A cable chain lies along the side of a linear axis and rolls up and down as the carriage moves. Design the tray that it lies in. Three identical ones stand in a row, each starting 1,502 mm after the last; 600 a year.

Datum: the tray's near end and centre line. The chain is 77 mm wide and weighs 2.9 kg/m with its cables. Supports with M4 threads stand at 250 and 1,250 mm, 30 mm either side of the centre line. Nothing may stand up from the floor there, as the chain lies on it. In the last tray the chain's fixed end is bolted down with four M4 screws, 33 mm either side, at 1,444 and 1,468 mm. The beam's side is 62 mm from the centre line. Dry hall; people handle the edges.

Between supports the tray spans 1 m with about 55 N/m on it, its own weight included. A flat 2.5 mm sheet would sag some 15 mm. With both sides bent up to 20 mm it sags about 0.3 mm, and the rims also keep the chain in.

So it is a laser-cut and bent channel in DC01, 1,500 mm long and 106 mm wide. The inside is 101 mm, which leaves the chain 12 mm on each side, and the outside stays 9 mm clear of the beam.

The four support holes are countersunk for M4 flat heads. The countersink is 2.2 mm deep, so it fits within the 2.5 mm floor and the heads lie flush. The four holes for the chain's fixed end are in every tray, though only the last uses them; one part then serves all three places. Rims and ends are broken by 0.5 mm for the hands.

The model, in CadQuery:

```python
"""Drag chain tray."""

import math
import cadquery as cq

CLEAR = {4: 4.5, 5: 5.5, 6: 6.6, 8: 9}
EDGE_BREAK = 0.5  # on cut edges that a hand meets
BEAM = 200
STRIP_FLAT = 3
STRIP_STOCK = 0.4
STRIP_T = STRIP_FLAT - STRIP_STOCK
SEAT_Z = BEAM + STRIP_T
BLOCK_H = 36
PLATE_T = 22
PLATE_Z = SEAT_Z + BLOCK_H
DECK_Z = PLATE_Z + PLATE_T
CHAIN_END_Y = 115
LINKS = 74
LINK_PITCH = 66
LINK_H = 54
END_HOLE_X = 33
END_HOLE_Y = (51, 75)
LOOP_BENDS = {66: 2, 69: 50.5, 70: 52, 71: 50.5, 72: 16}  # degrees at these pivots, counted from the fixed end
ARM_T = 3
TRAY_W, TRAY_H, TRAY_T, TRAY_L, TRAY_Y, TRAY_Z, TRAYS = 106, 20, 2.5, 1500, 105, 91.5, 3
TRAY_GAP, TRAY_HOLE_X, TRAY_HOLE_Y = 2, 30, (250, 1250)  # countersunk, as the chain lies on them
LOWER_RUN_Z, UPPER_RUN_Z = TRAY_Z + TRAY_T + LINK_H / 2, DECK_Z + ARM_T + LINK_H / 2
SUNK_HEADS = {4: (8.96, 2.5)}  # head diameter, key
SIDES = (-1, 1)
TRAY_RUN = [TRAY_Y + k * (TRAY_L + TRAY_GAP) for k in range(TRAYS)]
END_HOLES = [(side * END_HOLE_X, y) for side in SIDES for y in END_HOLE_Y]


def drawn_headings():
    """Each link's heading as drawn: 0 in the tray, 180 in the upper run. The last link makes up the height."""
    headings = [sum(bend for pivot, bend in LOOP_BENDS.items() if pivot <= k) for k in range(LINKS - 1)]
    rest = (UPPER_RUN_Z - LOWER_RUN_Z) / LINK_PITCH - sum(math.sin(math.radians(a)) for a in headings)
    return headings + [180 - math.degrees(math.asin(rest))]


def pivots(headings, y=0):
    points = [(y, LOWER_RUN_Z)]
    for a in map(math.radians, headings):
        points.append((points[-1][0] - LINK_PITCH * math.cos(a), points[-1][1] + LINK_PITCH * math.sin(a)))
    return points


HEADINGS = drawn_headings()
ANCHOR_Y = CHAIN_END_Y - pivots(HEADINGS)[-1][0]
TRAY_HOLES = [(side * TRAY_HOLE_X, y) for y in TRAY_HOLE_Y for side in SIDES]
ANCHOR_HOLES = [(x, ANCHOR_Y + y - TRAY_RUN[-1]) for x, y in END_HOLES]

floor = cq.Workplane("XY", origin=(0, 0, TRAY_T))
channel = (
    floor.box(TRAY_W - 2 * TRAY_T, TRAY_L, TRAY_H - TRAY_T, centered=(True, False, False))
    .edges("|Y and <Z")
    .fillet(TRAY_T)
)
tray = (
    cq.Workplane("XY")
    .box(TRAY_W, TRAY_L, TRAY_H, centered=(True, False, False))
    .edges("|Y and <Z")
    .fillet(2 * TRAY_T)
    .cut(channel)
    .faces("|Y or >Z")
    .edges()
    .chamfer(EDGE_BREAK)
    .copyWorkplane(floor)
    .pushPoints(TRAY_HOLES)
    .cskHole(CLEAR[4], SUNK_HEADS[4][0], 90, 2 * TRAY_T)
    .copyWorkplane(floor)
    .pushPoints(ANCHOR_HOLES)
    .hole(CLEAR[4], 2 * TRAY_T)
)

result = tray
```
